- A loading tray between the two uprights of a delivery robot. It carries 30 kg, in boxes lifted on from the side.
- Datum: the centre of the loading surface; x runs across the robot, y from upright to upright.
- The uprights' faces are 417 mm apart.
- A rail is already screwed to each upright: 341 mm long, 12 mm thick, 17 mm high, its underside level with the loading surface. Each has M4 threads from below at x -140, 0 and 140, and a 4 mm spring pin (ISO 8752) that stands out 5 mm downward at x 70.
- A low fence runs along each open side: 6 mm wide, 290 mm long, with M3 threads from below at y ±110.
- Width: at most 525 mm, the robot's own.
- The underside must be smooth over the boxes below. Sag under load: 1 mm at most.
- Scraping metal parts, damp cloths. 3,000 a year.

The rails hold the tray from above, so a flat plate is enough: no folded edges, and nothing hangs down over the boxes below.

It is 6 mm 6061-T6, laser-cut and powder-coated. With 294 N spread over the 405 mm between the rails' middles, it sags 0.4 mm and sees 5 MPa. A 3 mm plate would be strong enough too, but would sag 3.4 mm.

The plate is 482 x 416 mm, which leaves 0.5 mm to each upright so that it can be lifted in between them. The corners have a 50 mm radius, since people walk past them.

All screws go up from below into countersinks, so both faces stay smooth: six M4 into the rails, about 49 N each under an even load, and four M3 into the fences. The fence screws stand 4.5 mm in from the edge, which leaves 1 mm of metal outside their countersinks. Two 5 mm holes find the rails' pins and line the tray up while it is screwed on. The free end of a 4 mm spring pin can stay up to 4.6 mm wide, and the powder coat takes 0.1 to 0.2 mm of the hole, so at least 0.2 mm of play is left. A 4.2 mm hole would be 0.4 mm too small for such a pin even before it is coated.

The part in build123d (millimetres):

```python
"""Tray."""

import math
from functools import cache
from build123d import *

COLUMN_D = 50
COLUMN_Y = -230
POST_Y = 237
COLUMN_BACK = COLUMN_Y + COLUMN_D / 2
POST_FRONT = POST_Y - COLUMN_D / 2
TRAY_W = 482
TRAY_T = 6
TRAY_R = 50
TRAY_SPAN = POST_FRONT - COLUMN_BACK
TRAY_PLAY = 0.5
TRAY_L = TRAY_SPAN - 2 * TRAY_PLAY
RAIL, RAIL_SCREW_X = (341, 12, 17), (-140, 0, 140)
FENCE, FENCE_SCREW_Y = (6, 290, 10), (-110, 110)
FENCE_INSET = 1.5  # leaves an edge round the countersinks
PIN_HOLE = 5  # a 4 mm spring pin's free end is up to 4.6 wide, and the powder coat takes up to 0.2
RAIL_PIN = (70, 10, 5)
CLEAR = {3: 3.4, 4: 4.5, 5: 5.5, 6: 6.6, 8: 9}  # ISO 273 clearance holes
SIDES = (-1, 1)
Z = Vector(0, 0, 1)


def sin(angle):
    return math.sin(math.radians(angle))


def tan(angle):
    return math.tan(math.radians(angle))


def both(spots):
    """Each spot and its mirror image across x = 0."""
    return [(side * x, *rest) for x, *rest in spots for side in SIDES]


def mirrored(half):
    """The corners of a symmetric outline from those of its +x half."""
    return [*half, *((-x, *rest) for x, *rest in reversed(half))]


def facing(point, way, across=None):
    """The plane at a point whose z points along a way."""
    return Plane(origin=point, z_dir=way) if across is None else Plane(origin=point, x_dir=across, z_dir=way)


def corner(before, at, after, radius):
    """Start, middle and end of the arc that rounds a corner."""
    u, v = (before - at).normalized(), (after - at).normalized()
    half = u.get_angle(v) / 2
    return at + u * (radius / tan(half)), at + (u + v).normalized() * (radius / sin(half) - radius), at + v * (radius / tan(half))


def path(corners, closed=False):
    """A wire of lines and arcs through corners (x, y) or (x, y, radius)."""
    at = [Vector(*c[:2]) for c in corners]
    turns = [corner(at[k - 1], at[k], at[(k + 1) % len(at)], c[2]) if len(c) > 2 and c[2] else (at[k],) for k, c in enumerate(corners)]
    edges = []
    for k, turn in enumerate(turns):
        edges += [Edge.make_three_point_arc(*turn)] if len(turn) > 1 else []
        edges += [Edge.make_line(turn[-1], turns[(k + 1) % len(at)][0])] if closed or k + 1 < len(at) else []
    return Wire(edges)


def outline(corners):
    """The face inside such corners, looking up +z."""
    area = sum(a[0] * b[1] - a[1] * b[0] for a, b in zip(corners, corners[1:] + corners[:1]))
    return Face(path(corners if area > 0 else corners[::-1], closed=True))


def oblong(w, h, r=0, x=0, y=0):
    return outline(mirrored([(w / 2, -h / 2, r), (w / 2, h / 2, r)])).translate((x, y))


def spun(profile):
    """A body of revolution about z from corners (radius, z)."""
    return Solid.revolve(Plane.XZ * outline(profile), 360, Axis.Z)


def rod(d, start, end):
    return Solid.make_cylinder(d / 2, end - start, Plane.XY.offset(start))


def countersunk(d, depth):
    """The seat of an ISO 10642 screw, down from z = 0."""
    return spun([(0, 0), (1.12 * d, 0), (CLEAR[d] / 2, CLEAR[d] / 2 - 1.12 * d), (CLEAR[d] / 2, -depth), (0, -depth)])


def drilled(spots, d, low=-1, high=20):
    """Holes along z through the piece that is being built."""
    with Locations(*spots):
        add(rod(d, low, high), mode=Mode.SUBTRACT)


def shifted(spots, x=0, y=0):
    return [(u + x, v + y) for u, v in spots]


TRAY_RAILS = [(0, end * (TRAY_SPAN - RAIL[1]) / 2) for end in SIDES]
TRAY_FENCES = both([((TRAY_W - FENCE[0]) / 2 - FENCE_INSET, 0)])
TRAY_RAIL_BOLTS = [(x, y) for _, y in TRAY_RAILS for x in RAIL_SCREW_X]
TRAY_FENCE_BOLTS = [(x, y) for x, _ in TRAY_FENCES for y in FENCE_SCREW_Y]
TRAY_PINS = shifted(TRAY_RAILS, RAIL_PIN[0])


@cache
def make_tray():
    """Its top is z = 0."""
    with BuildPart() as tray:
        extrude(oblong(TRAY_W, TRAY_L, TRAY_R), -TRAY_T)
        with Locations(*[facing((x, y, -TRAY_T), -Z) for x, y in TRAY_RAIL_BOLTS]):
            add(countersunk(4, TRAY_T), mode=Mode.SUBTRACT)
        with Locations(*[facing((x, y, -TRAY_T), -Z) for x, y in TRAY_FENCE_BOLTS]):
            add(countersunk(3, TRAY_T), mode=Mode.SUBTRACT)
        drilled(TRAY_PINS, PIN_HOLE, -TRAY_T - 1, 1)
    return tray.part


result = make_tray()
```
